When the pool robot is lifted out, its tub must empty through the floor; while its pump runs, the same openings must stay shut so that water enters only through the filter inlet. Please design the valve for one drain. There are two drains a robot, so 60,000 a year.

Take the middle of the drain as datum, y toward the rear. The floor has three windows there, each 14 wide (x) and 30 long (y), at x −17, 0 and 17. Its underside is flat and 16 mm above the pool floor. Two posts, 5.9 across and 1.26 high, stand down from it at x ±18, y −24. Screws with 10 mm flange heads stop on their ends. Suction pulls upward; on lifting, about 100 mm of water stands above the windows. Chlorine, grit, sun.

A flat rubber flap under the windows does both jobs without a spring: suction pulls it up against the floor, and the water's weight bends it down. With 100 mm of water, 1 kPa on 12.6 cm² of windows pushes with about 1.2 N.

I cut it from 1.5 mm EPDM sheet, which stands chlorine, on a steel-rule die. The flap is 60 × 52 with 5 mm corners. It laps the windows by 6 mm at both sides and at the free rear edge. Toward the front it runs on to y −31, past the screws, and bends just behind them.

Two 6 mm holes fit over the posts. Because the posts are 1.26 high and the sheet is 1.5, the screw heads squeeze the rubber by 0.24 mm and then stop, however hard they are driven.

The part in CadQuery (millimetres):

```python
"""Drain flap. Sucked shut while the pump runs; the water pushes it open when the robot is lifted out."""

import cadquery as cq

SPIGOT_D = 6
DRAIN_SCREWS = [(-18, -24), (18, -24)]
FLAP_T = 1.5


def oblong(x0, x1, y0, y1, r, thick):
    """A plate with round corners."""
    return (
        cq.Workplane("XY")
        .center((x0 + x1) / 2, (y0 + y1) / 2)
        .rect(abs(x1 - x0), abs(y1 - y0))
        .extrude(thick)
        .edges("|Z")
        .fillet(r)
    )


def rubber_flap(shape, holes, thick):
    spigots = cq.Workplane("XY").pushPoints(holes).circle(SPIGOT_D / 2).extrude(thick)
    return shape.cut(spigots)


result = rubber_flap(
    oblong(-30, 30, DRAIN_SCREWS[0][1] - 7, 21, 5, FLAP_T), DRAIN_SCREWS, FLAP_T
)
```
